- Locates one end of a suspension spring in a delivery robot. One seat stands on the wheel's arm, and one hangs under the deck above it.
- Spring: 36 mm outside, 3.2 mm wire, closed ends. It presses with 84 N at rest and up to about 135 N.
- The arm swings 6.5 degrees each way, so the spring leans and must not slip off.
- Between arm and deck there are 121 mm. The spring needs 115 of them.
- Arm: a flat top, only 37 x 27.6 mm, with an M4 thread in its middle. Deck: a flat underside with an M4 thread.
- Steel should not grate on aluminium.
- 12,000 a year; dust, some damp.

Two seats share the 6 mm that the spring leaves, so each flange is 3 mm thick. At 38 mm across it carries the whole coil. On the arm it overhangs the 27.6 mm top by 5.2 mm on each side, under the spring's load. Glass-filled PA6 is chosen for that, and it keeps the steel coil off the aluminium.

A round spigot rises 8 mm inside the coil. It is 28.1 mm across at its foot, in a spring of 29.6 mm bore, and leans in by 3 degrees. The spring drops on easily and stays centred when it tilts.

The spigot is a hollow ring, so the wall stays about as thick as the flange, and an M4 button head fits in the middle over a 4.5 mm hole. The shape is round and without undercuts: it opens in a simple two-part mould, and the same piece serves top and bottom.

CAD program (CadQuery, mm):

```python
"""Spring seat."""

import math
import cadquery as cq

WALL = 3
COVE, ROOT = WALL / 2, WALL / 4  # radii inside the mouldings: between two walls, and at the foot of a rib or boss
SEAT_D, SEAT_T, SEAT_H = 38, 3, 11
SPRING_D = 36
SPRING_WIRE = 3.2


def slope(angle):
    return math.tan(math.radians(angle))


spigot, lean = SPRING_D / 2 - SPRING_WIRE - ROOT, (SEAT_H - SEAT_T) * slope(3)

result = (
    cq.Workplane("XZ")
    .polyline([
        (2.25, 0),
        (SEAT_D / 2, 0),
        (SEAT_D / 2 - 0.1, SEAT_T),
        (spigot, SEAT_T),
        (spigot - lean, SEAT_H),
        (spigot - WALL + lean, SEAT_H),
        (spigot - WALL, SEAT_T),
        (2.25, SEAT_T),
    ])
    .close()
    .revolve(360, (0, 0, 0), (0, 1, 0))
    # outer foot of the spigot
    .edges("%CIRCLE")
    .filter(lambda e: abs(e.radius() - spigot) < 0.01)
    .fillet(ROOT)
    # inner foot of the spigot
    .edges("%CIRCLE")
    .filter(lambda e: abs(e.radius() - (spigot - WALL)) < 0.01)
    .fillet(COVE)
)
```
